- Top cover for the front part of a robot's swinging boom; keeps cement splashes off cables and actuator.
- Datum: ground under the slew axis; x forward, z up.
- Upright side covers, inner faces at y ±119.1, end at z 568 and reach forward to x 702. They join this part.
- The boom's steel cheeks end at z 560. Parts inside come up to z 637 along the middle.
- A fixed cable guide stands above the boom, with its underside at z 660. Its neck, 38 across, goes down on the slew axis while the boom turns round it.
- A separate tail cover meets this one at a slanted seam, x −25 at z 568 and x 8 at the top, with a 1.5 gap.
- No load but a leaning hand.
- 100 a year.

The cover has to pass between the parts inside, at z 637, and the guide above, at 660. Its flat top lies from z 641.5 to 643.5, which leaves 16.5 mm below the guide.

It is one 2 mm aluminium sheet, cut by laser and folded twice, and it welds to aluminium sides. The two folds make sloped shoulders, which stiffen the flat top against a hand. They start at z 568, above the steel cheeks, so the slope costs no room where the boom is widest.

The rear edge follows the slanted seam. A 48 mm circle about the slew axis cuts a bite into it, so the turning cover keeps 5 mm from the standing neck. Because the seam crosses there, the cover can go on without threading over the neck. The front edge leans back by 16 mm.

The model, in CadQuery:

```python
"""Boom roof."""

import math
import cadquery as cq

COVER_PLAY = 0.6
BOOM_Y, BOOM_TOP_Y, BOOM_TOP, CREASE_Z, COVER_T = 118.5, 99, 641.5, 568, 2
COVER_Y = BOOM_Y + COVER_PLAY  # inside of the covers
SEAM_FOOT = -106
SEAM_TOP = 8
SEAM_GAP = 1.5
COVER_Z = 391
BOOM_TIP = (702, 520)
BOOM_TIP_TOP = 686
NECK_HOLE = 48


def seam(z, side):
    """Where the slanted seam between the two covers lies at that height."""
    return SEAM_FOOT + (SEAM_TOP - SEAM_FOOT) * (z - COVER_Z) / (BOOM_TOP - COVER_Z) + side * SEAM_GAP / 2


def make_boom_roof():
    top_x = (seam(BOOM_TOP, 1), BOOM_TIP_TOP)
    eave_x = (seam(CREASE_Z, 1), BOOM_TIP[0])
    out, drop = COVER_Y - BOOM_TOP_Y, BOOM_TOP - CREASE_Z
    slope = math.hypot(out, drop)
    angle = math.atan2(drop, out)
    r = COVER_T  # inside radius of the bends
    back = r * math.tan(angle / 2)  # from the sharp corner to the start of the bend

    def on_bend(radius, a):
        return (BOOM_TOP_Y - back + radius * math.sin(a), BOOM_TOP - r + radius * math.cos(a))

    # half of the flat top, with its bend
    top = (
        cq.Workplane("YZ", origin=(top_x[0], 0, 0))
        .moveTo(0, BOOM_TOP)
        .lineTo(*on_bend(r, 0))
        .threePointArc(on_bend(r, angle / 2), on_bend(r, angle))
        .lineTo(*on_bend(r + COVER_T, angle))
        .threePointArc(on_bend(r + COVER_T, angle / 2), on_bend(r + COVER_T, 0))
        .lineTo(0, BOOM_TOP + COVER_T)
        .close()
        .extrude(top_x[1] - top_x[0])
    )

    # sloped shoulder, from the bend down to the eave
    start_x = [a + (b - a) * back / slope for a, b in zip(top_x, eave_x)]
    shoulder = (
        cq.Workplane(cq.Plane(origin=(0, BOOM_TOP_Y, BOOM_TOP), xDir=(1, 0, 0), normal=(0, drop, out)))
        .polyline([(start_x[0], back), (start_x[1], back), (eave_x[1], slope), (eave_x[0], slope)])
        .close()
        .extrude(COVER_T)
    )

    half = top.union(shoulder)
    cover = half.union(half.mirror("XZ"))
    neck = cq.Workplane("XY", origin=(0, 0, BOOM_TOP)).circle(NECK_HOLE / 2).extrude(10, both=True)
    return cover.cut(neck)


result = make_boom_roof()
```
